- Closes the mouth over three live screw terminals in a drive's housing. A fingernail opens it with at most 30 N, and it goes back by a push. No 12 mm finger may enter.
- Datum: x from the middle way, y outward from the screw row, z forward from a plane 12.5 mm behind the housing's front.
- Mouth: 29.4 mm wide, y -5.3 to the housing's end at y 10.9 (10.5 at the front).
- Ledge for the lid at z 10.9. The mouth's side walls end at z 0.56, with free space behind them.
- Ribs stand 1.9 mm in from both sides at y 4.1 to 5.7, below the ledge.
- Wires to 2.5 mm², at 8.5 mm pitch, leave outward through a slot about 24.7 mm wide with its floor at z -7.5.
- Terminal barriers end at y 6; the outer ones, at x ±12.75, reach z -2.7.
- Two per drive: 40,000 a year.

Opening without a tool means a snap fit, and a snap fit this small means a moulding. PC-ABS V0 bends repeatedly and resists flame beside live terminals.

The plate is 1.6 mm thick and rests on the ledge. Two arms, 1.2 mm thick, hang 10.9 mm down to barbs that stand 0.8 mm proud and catch about 0.7 mm. The strain is 3 × 1.2 × 0.7 / (2 × 10.9²) = 1.1 %. The barbs' backs slope at 55°, so a pull of about 20 N, still to be tested, cams them in. The arm tips end at z -2, above the outer barriers.

A notch 12.6 mm wide in the end wall takes the fingernail. That wall narrows by 5° a side downward, so it can't wedge in the mouth. Two teeth, 1.3 mm thick, reach to 0.5 mm above the slot's floor and part it into three ports, one for each wire.

The model, in build123d:

```python
"""Terminal lid. A plate with an end wall, two teeth that part the wire slot into three ports, and two arms whose barbs catch under the cover's walls."""

from math import tan, radians
from build123d import *

COVER_H = 146.5
DRAFT = 2
SHOULDER, RAISED_Y = 37, 56.2
MOUTH_FLOOR = 17
LID_W, LID_T, LID_H, LID_GAP, LID_STEP, NAIL = 29, 1.6, 12.5, 0.3, 0.3, (12.6, 1, 3)
END_T, END_TAPER, TOOTH_T, TOOTH_Y = 2, 5, 1.3, 7
ARM_W = 7.6
ARM_T = 1.2
ARM_Y = 0
BARB, BARB_BACK, BARB_LEAD = 0.8, 55, 2  # it catches 0.7 deep
LID_Z = SHOULDER - LID_H
WAYS = 3
WAY_PITCH = 8.5
TERMINAL_Y = 61.5
SLOPE = tan(radians(DRAFT))


def patch(x0, x1, y0, y1, radius=0):
    """A rectangle by its edges, as a face to add to a sketch."""
    with BuildSketch(mode=Mode.PRIVATE) as sketch:
        with Locations(((x0 + x1) / 2, (y0 + y1) / 2)):
            Rectangle(abs(x1 - x0), abs(y1 - y0))
        if radius:
            fillet(sketch.vertices(), radius)
    return sketch.sketch


def prism(face, z0, z1, taper=0):
    """The face at z0, drawn to z1; it narrows on the way by the taper."""
    with BuildPart(mode=Mode.PRIVATE) as body:
        way = (0, 0, 1 if z1 > z0 else -1)
        extrude(face.moved(Pos(Z=z0)), amount=abs(z1 - z0), dir=way)
        if taper:
            draft(body.faces().filter_by(Axis.Z, reverse=True), Plane((0, 0, z0), z_dir=way), taper)
    return body.part


LID_Y = (RAISED_Y + LID_GAP - SLOPE * LID_H - TERMINAL_Y, COVER_H / 2 - SLOPE * LID_Z - TERMINAL_Y)


def lid_outside():
    """The plate is a step wider beyond the arms."""
    with BuildPart(mode=Mode.PRIVATE) as outside:
        for half, start in ((LID_W / 2, LID_Y[0]), (LID_W / 2 + LID_STEP, ARM_Y + ARM_W / 2)):
            part = prism(patch(-half, half, start, LID_Y[1]), 0, LID_H, DRAFT)
            add(part.fillet(0.6, part.edges().group_by(Axis.Z)[-1]))
    return outside.part


under, rim = LID_H - LID_T, LID_Y[1]
side = LID_W / 2 + LID_STEP - SLOPE * under
with BuildPart() as lid:
    add(lid_outside())
    with BuildSketch():
        add(patch(-LID_W, LID_W, LID_Y[0] - 2, rim - END_T))
        for s in (-1, 1):
            add(patch(s * (LID_W / 2 - ARM_T), s * LID_W, ARM_Y - ARM_W / 2, ARM_Y + ARM_W / 2 - SLOPE * LID_H), mode=Mode.SUBTRACT)
    extrude(amount=under, taper=DRAFT, mode=Mode.SUBTRACT)
    # The end wall narrows, so that it can't wedge in the mouth, and has a nail notch in its middle
    with BuildSketch(Plane.XZ.offset(-rim)):
        Polygon((side, under), (side - under * tan(radians(END_TAPER)), 0), (LID_W, 0), (LID_W, under), align=None)
        mirror(about=Plane.YZ)
    extrude(amount=2 * END_T, mode=Mode.SUBTRACT)
    add(prism(patch(-NAIL[0] / 2, NAIL[0] / 2, rim - NAIL[1], rim + 1), 0, NAIL[2], 1), mode=Mode.SUBTRACT)
    with GridLocations(WAY_PITCH, 0, WAYS - 1, 1):
        add(prism(patch(-TOOTH_T / 2, TOOTH_T / 2, TOOTH_Y, rim - NAIL[1]), under, MOUTH_FLOOR + 0.5 - LID_Z, 0.5))
    with BuildSketch(Plane.XZ.offset(ARM_W / 2 - ARM_Y)):
        with Locations((LID_W / 2, 0)):
            Polygon((-ARM_T, 0), (-ARM_T, -BARB_LEAD), (-0.3, -BARB_LEAD), (BARB, 0), (-0.1, (BARB + 0.1) / tan(radians(BARB_BACK))), (-0.1, 0), align=None)
        mirror(about=Plane.YZ)
    extrude(amount=SLOPE * LID_H - ARM_W)

result = lid.part
```
